Hold a sheet of insulating paper against the front of a finished transformer coil, and bind the coil's outer layer.

- The coil is 154 x 244 outside with corners of radius 49. The sheet is 62 wide and 0.5 thick, in the middle of one short face.
- Connection eyes, 4.9 high, stand out through the sheet in two columns. The closest are 20.8 apart in height, centre to centre, and the binding has to pass between them.
- The next coil is 11 away, and air must rise between the two.
- Alternating flux passes through the coil, so a closed metal loop would carry current.

It sees up to 220 °C, and varnish is baked on afterwards. Five go on each coil, 45,000 a year in all.

A metal strap is ruled out, since it would be a shorted turn. Glass cloth tape stands the heat, can be pulled taut by hand or on the winder, and sets hard with the varnish. No buckle is needed.

Between the closest eyes there is 20.8 - 4.9 = 15.9 of free height. Tape 12 wide passes with about 2 to spare above and below.

Three turns build up to 0.5, which takes 1 of the 11 between coils when both are banded.

The band follows the coil's outline except at the front. There it lies on the sheet and runs straight from the sheet's edges to the rounded corners, so its pull presses those edges down.

CAD program (CadQuery, mm):

```python
"""Coil band. Turns of tape round the outer layer and the tap sheet; from the sheet's edges they run straight to the coil's corners."""

import math
import cadquery as cq

leg_w = 66
stack = 102
wedge_gap = 6
tube_play, tube_t, tube_r = 1, 2, 6
half_build = 8
duct = 10
side_duct = 8
barrier_t = 1
band_w, band_t = 12, 0.5


def grown(outline, by, ends=0):
    """A coil outline (half width, half depth, corner radius) after a further build, drawn out at front and rear by a duct."""
    return outline[0] + by, outline[1] + by + ends, outline[2] + by


tube_in = (leg_w / 2 + tube_play, stack / 2 + wedge_gap, tube_r)
secondary_in = grown(tube_in, tube_t)
secondary_out = grown(secondary_in, 2 * half_build, duct)
barrier_in = grown(secondary_out, side_duct, duct - side_duct)
primary_in = grown(barrier_in, barrier_t)
primary_out = grown(primary_in, 2 * half_build, duct)
tap_y = -primary_out[1]
tap_sheet_w = 62
tap_sheet_t = 0.5

x, y, r = primary_out
corner, edge = cq.Vector(x - r, r - y), cq.Vector(tap_sheet_w / 2, tap_y - tap_sheet_t)
reach = edge - corner
angle = math.atan2(reach.y, reach.x) + math.acos(r / reach.Length)
touch = corner + cq.Vector(r * math.cos(angle), r * math.sin(angle))
inside = (
    cq.Workplane("XY")
    .moveTo(-edge.x, edge.y)
    .lineTo(edge.x, edge.y)
    .lineTo(touch.x, touch.y)
    .tangentArcPoint((x, r - y), relative=False)
    .lineTo(x, y - r)
    .tangentArcPoint((x - r, y), relative=False)
    .lineTo(r - x, y)
    .tangentArcPoint((-x, y - r), relative=False)
    .lineTo(-x, r - y)
    .tangentArcPoint((-touch.x, touch.y), relative=False)
    .close()
    .val()
)
core = cq.Workplane("XY").add(inside).toPending().extrude(band_w)
band = cq.Workplane("XY").add(inside).toPending().offset2D(band_t).extrude(band_w).cut(core)

result = band
```
